This part forms the rear wall of a transformer tower, from where an electrician wires terminals and a breaker. In mm, x is from the case's centre, z from its floor, y from its front.

1. It slides into a coated tray with inner faces at x = 63.5, z = 1.5 and z = 430.5; the side cover bears at x = -63.8. On that side the tray's lips end at z = 17 and 415. The outer face lies at y = 657.
2. M4 screws enter at y = 648.5: from the cover at z = 110 and 270, and through floor and top at x = ±32.
3. Reach is needed to everything within x = ±45, z = 55 to 390.
4. Two lids close that reach, with M4 screws at x = ±53, z = 56, 92, 130 and 370. A top cap is held by one at (0, 419).
5. An inner bracket is fixed by four M4 screws from outside, at x = ±40, z = 41.5 and 406.5.
6. The panel must be removable. Quantity: 2000 a year.

Reach decides the shape: one opening, 92 × 338 mm, from z = 54 to 392, instead of separate windows for each device. Its sides can't go much wider. A clinch nut at x = 53 has a body 7.9 mm across, which begins at x = 49, only 3 mm from the edge.

What remains is a narrow frame, so I fold a 17 mm flange along all four sides to stiffen it. The flanges point inward and also take the side screws, 8.5 mm from the outer face. The corners are notched to clear the tray's lips.

The panel has to slide into a coated tray, so it has 0.3 mm of play at floor, top and broad wall. The screws through floor and top pull those two walls onto the flanges.

It is punched and bent from 1.5 mm DC01. Fifteen 5.4 mm holes take clinch nuts, since this sheet is too thin for a good M4 thread. The four bracket screws pass through 4.5 mm clearance holes.

The part in CadQuery (millimetres):

```python
"""Rear panel. x and z are the case's; y = 0 is the outer face, which lies 657 behind the case's front."""

import cadquery as cq

WIDTH = 130
HEIGHT = 432
HALF = WIDTH / 2
SHEET = 1.5  # tray, panels and bracket
COVER_T = 1.2
BEND_R = 1.2  # inside radius
FLANGE = 17  # lips and flanges, over the outside
SCREW_EDGE = 8.5  # from a fold's outside to its screws, so that the nuts clear the bend
M4_CLEAR = 4.5
CLINCH_HOLE = 5.4
FLOOR_X = HALF - SHEET  # inside of the tray's broad face
LIP_X = COVER_T - HALF  # where the cover bears
REAR_SCREWS = [(-SCREW_EDGE, z) for z in (110, 270)]
END_FLANGE_HALF = 58  # a panel's top and bottom flanges
SIDE_FLANGE_END = FLANGE + 2  # a panel's side flanges stop short of the tray's lips
PANEL_PLAY = 0.3  # a side, for paint and the folds' scatter; the screws draw the tray's floor and top onto the flanges
PANEL_END = SHEET + PANEL_PLAY  # from the tray's outside to a panel's top or bottom
END_FIX_X = (-32, 32)  # screws through top and bottom
WINDOW_R = 5
CAP_SCREW_Z = HEIGHT - 13
LID_SCREW_X = (-53, 53)
GLAND_Z = 74
GLAND_SCREWS = [(x, GLAND_Z + dz) for dz in (-18, 18) for x in LID_SCREW_X]
OPENING_Z = 223
ACCESS_OPENING = (92, 338)  # under gland plate and access cover; terminals and breaker are wired and changed through it
ACCESS_Z = 250
ACCESS_SCREWS = [(x, ACCESS_Z + dz) for dz in (-120, 120) for x in LID_SCREW_X]
REAR_NUTS = [*ACCESS_SCREWS, *GLAND_SCREWS, (0, CAP_SCREW_Z)]
BRACKET_LOW = 50
BRACKET_HIGH = 398
BRACKET_SCREWS = [(x, z) for z in (BRACKET_LOW - SCREW_EDGE, BRACKET_HIGH + SCREW_EDGE) for x in (-40, 40)]


def rounded_block(x, z, y_max, bends, r):
    """A block from the flanges' free edges to y_max, with its bends rounded."""
    return (
        cq.Workplane("XY", origin=(x[0], -FLANGE, z[0]))
        .box(x[1] - x[0], y_max + FLANGE, z[1] - z[0], centered=False)
        .edges(bends)
        .fillet(r)
    )


# web with the side flanges
right = FLOOR_X - PANEL_PLAY
side_z = (SIDE_FLANGE_END, HEIGHT - SIDE_FLANGE_END)
sides = rounded_block((LIP_X, right), side_z, 0, "|Z and >Y", BEND_R + SHEET).cut(
    rounded_block((LIP_X + SHEET, right - SHEET), side_z, -SHEET, "|Z and >Y", BEND_R)
)

# web with the top and bottom flanges
end_x = (-END_FLANGE_HALF, END_FLANGE_HALF)
top = HEIGHT - PANEL_END
ends = rounded_block(end_x, (PANEL_END, top), 0, "|X and >Y", BEND_R + SHEET).cut(
    rounded_block(end_x, (PANEL_END + SHEET, top - SHEET), -SHEET, "|X and >Y", BEND_R)
)

opening = (
    cq.Workplane("XZ")
    .center(0, OPENING_Z)
    .rect(*ACCESS_OPENING)
    .extrude(SHEET)
    .edges("|Y")
    .fillet(WINDOW_R)
)

result = (
    sides.union(ends)
    .cut(opening)
    # cover's nuts in the left flange
    .copyWorkplane(cq.Workplane("YZ", origin=(LIP_X, 0, 0)))
    .pushPoints(REAR_SCREWS)
    .circle(CLINCH_HOLE / 2)
    .cutBlind(SHEET)
    # tray's fasteners through top and bottom
    .copyWorkplane(cq.Workplane("XY"))
    .pushPoints([(x, -SCREW_EDGE) for x in END_FIX_X])
    .circle(CLINCH_HOLE / 2)
    .cutBlind(HEIGHT)
    # nuts and bracket screws in the web
    .copyWorkplane(cq.Workplane("XZ"))
    .pushPoints(REAR_NUTS)
    .circle(CLINCH_HOLE / 2)
    .cutBlind(SHEET)
    .copyWorkplane(cq.Workplane("XZ"))
    .pushPoints(BRACKET_SCREWS)
    .circle(M4_CLEAR / 2)
    .cutBlind(SHEET)
)
```
